- The fixed half of a two-part classroom table top, for a computer or books. This is the board inside its edge bands.
- Finished top: 609.6 mm square, including a 3 mm band glued to each edge.
- Supports: two steel rails under the front and rear, with 470 mm clear between them.
- Datum: the board's centre, x to the right, y to the rear. All screws are 4.8 x 16 mm and come from below.
- Rail screws, through 2 mm of steel: x = -267.3, -37.3 and 192.7 mm, at y = -247.65 and 273.05 mm.
- Hinge screws, through 1 mm of steel: six at y = -285.15 mm, from x = -275.55 mm in steps of 101.6 mm.
- Load: a person sitting, 700 N, also at a free edge.
- The upper face is written on and wiped; no screw may mark it. 1,000 a year.

The bands take 3 mm from each side, which leaves a 603.6 mm square. I use MDF bought ready laminated: a 0.8 mm maple face, an 18 mm core and a 0.5 mm backer, 19.3 mm in all. The backer keeps the board from bowing.

For the sitter at a free edge I count on a strip only 200 mm wide: 700 x 470 / 4 = 82 N m on 200 x 19.3² / 6 = 12,400 mm³ gives 6.6 MPa, against about 18 for the board.

A CNC router cuts the outline and drills all twelve pilot holes in one set-up, so the holes are true to the edges. They are 3.4 mm wide and 15.5 mm deep. The deepest screw goes in 15 mm, and 3.8 mm of board remains above the hole. The hinge screws sit 16.6 mm from the front edge, more than three screw diameters, so they don't split it.

The model, in FreeCAD:

```python
"""Flat core."""

import FreeCAD as App
import Part
from FreeCAD import Vector

IN = 25.4
TOP, TOP_GAP, FRONT_OVERHANG = 24 * IN, 5, 1.25 * IN
TOP_T = 19.3  # board that is bought laminated: 0.8 maple laminate, 18 core and 0.5 backer
BAND_T = 3
CORE = TOP - 2 * BAND_T
LEG = 1.25 * IN
LEG_L = 27 * IN
BRACE_L = 20 * IN
LEG_SINK = 1.5  # the table's legs end this far below the top of the rails
STEP, FIRST_HOLE, SETTING = 1 * IN, 1.25 * IN, 6  # height setting of the table's legs; it changes nothing on this board
LOCK_ZS = (STEP, 2 * STEP)
GLIDE_H = 15.5
SOCKET_FLANGE = 1.5
CHANNEL_L = 44.5 * IN
CHANNEL_W = 2 * IN
CHANNEL_SCREW_XS = (40, 270, 500)
PILOT_D = 3.4
PILOT_DEPTH = 15.5
HINGE_L = 21 * IN
HINGE_END = 0.5 * IN
HINGE_HOLES, HINGE_PITCH, HINGE_HOLE_AT = 11, 2 * IN, 9.5
KNUCKLE_R = 2.6
TOP_X = (TOP + TOP_GAP) / 2
INSERT_Z = GLIDE_H + SOCKET_FLANGE
LEG_Z = INSERT_Z + FIRST_HOLE + SETTING * STEP - LOCK_ZS[0]
FRAME_Z = LEG_Z + LEG_L + LEG_SINK
FRONT = FRONT_OVERHANG - TOP / 2
REAR = FRONT + BRACE_L + 2 * LEG
HINGE_X = CHANNEL_L / 2 - HINGE_END - HINGE_L / 2
HINGE_AT = Vector(0, FRONT - KNUCKLE_R, FRAME_Z - KNUCKLE_R)
HINGE_HOLE_XS = [(k - HINGE_HOLES // 2) * HINGE_PITCH for k in range(HINGE_HOLES)]
HINGE_SCREWS = {side: [(side * HINGE_X + x, HINGE_AT.y - HINGE_HOLE_AT) for x in HINGE_HOLE_XS[::2]] for side in (-1, 1)}
CHANNEL_SCREWS = [(x, y) for y in (FRONT + CHANNEL_W / 2, REAR - CHANNEL_W / 2) for x in CHANNEL_SCREW_XS]
FLAT_PILOTS = [(x - TOP_X, y) for x, y in HINGE_SCREWS[1] + CHANNEL_SCREWS]

pilots = [Part.makeCylinder(PILOT_D / 2, PILOT_DEPTH, Vector(x, y, 0)) for x, y in FLAT_PILOTS]

result = Part.makeBox(CORE, CORE, TOP_T, Vector(-CORE / 2, -CORE / 2, 0)).cut(Part.makeCompound(pilots))
Part.show(result)
```
